- Keeps a slide-in battery in a robot's back. A quarter turn by a knob locks or frees it.
- Datum: the pivot, a 10 mm shoulder screw on the battery's rear face.
- Bay: floor 74 mm below the pivot and deck 74 mm above, each 8 mm thick. Both have slots for the bar; the deck's is 6 mm wide and 80 long.
- Knob: its hub has a slot 16.2 mm wide that turns the bar.
- The battery presses on the bar through a round pad 24 mm across. The pad stands 0.5 mm out from the battery's flat back, which reaches down to the floor and up to 5 mm below the deck.
- Room: 3.5 mm between the pad and the door behind it. When unlocked it lies level, with 100 mm free on each side.
- Load: about 30 N rearward, from a 9 kg pack and its door at 0.3 g as the robot starts and stops.
- 100 a year, each turned daily.

A flat bar 160 mm long reaches 6 mm into both slots when upright and clears them when level. It is 16 mm wide to fit the knob's slot, with round ends that swing in without catching. A 10.2 mm hole turns on the shoulder screw.

The gap to the door allows only 3 mm of thickness, and the bar bends across it. Each end takes 15 N about 62 mm from the pad's edge. Beside the hole the section is worth 5.8 × 3² / 6 = 8.7 mm³, so the stress is about 107 MPa, half of yield. The ends bend by 15 × 62³ / (3 × 193,000 × 36) = 0.17 mm, and the weaker middle adds about 0.15 mm. At about 50 N on the pack and 180 MPa the 0.5 mm between battery and bar is used up, and the battery's back bears on it right beside the slots. The upper end is then the weaker, with a lever of 5 mm on a section worth 16 × 3² / 6 = 24 mm³. It yields at 205 × 24 / 5 = 980 N, or roughly 2000 N on the pack, some 20 g: enough for walking and for lying on the back, but a fall on the back onto a hard floor can exceed it.

Stainless sheet needs no coating that the slots would rub off. The bar is laser-cut, then tumbled to take off the burrs.

The part in CadQuery (millimetres):

```python
"""Latch bar. Drawn locked, upright; origin on the pack's back."""

import cadquery as cq

LATCH_BAR, LATCH_PAD = (160, 16, 3), 0.5  # the bar turns on a pad of the pack
PIVOT = (10, 16, 8, 13)  # ISO 7379: the shoulder and its length, the thread and its length

length, width, thick = LATCH_BAR
result = (
    cq.Workplane("XZ", origin=(0, LATCH_PAD, 0))
    .slot2D(length, width, 90)
    .circle((PIVOT[0] + 0.2) / 2)
    .extrude(-thick)
)
```
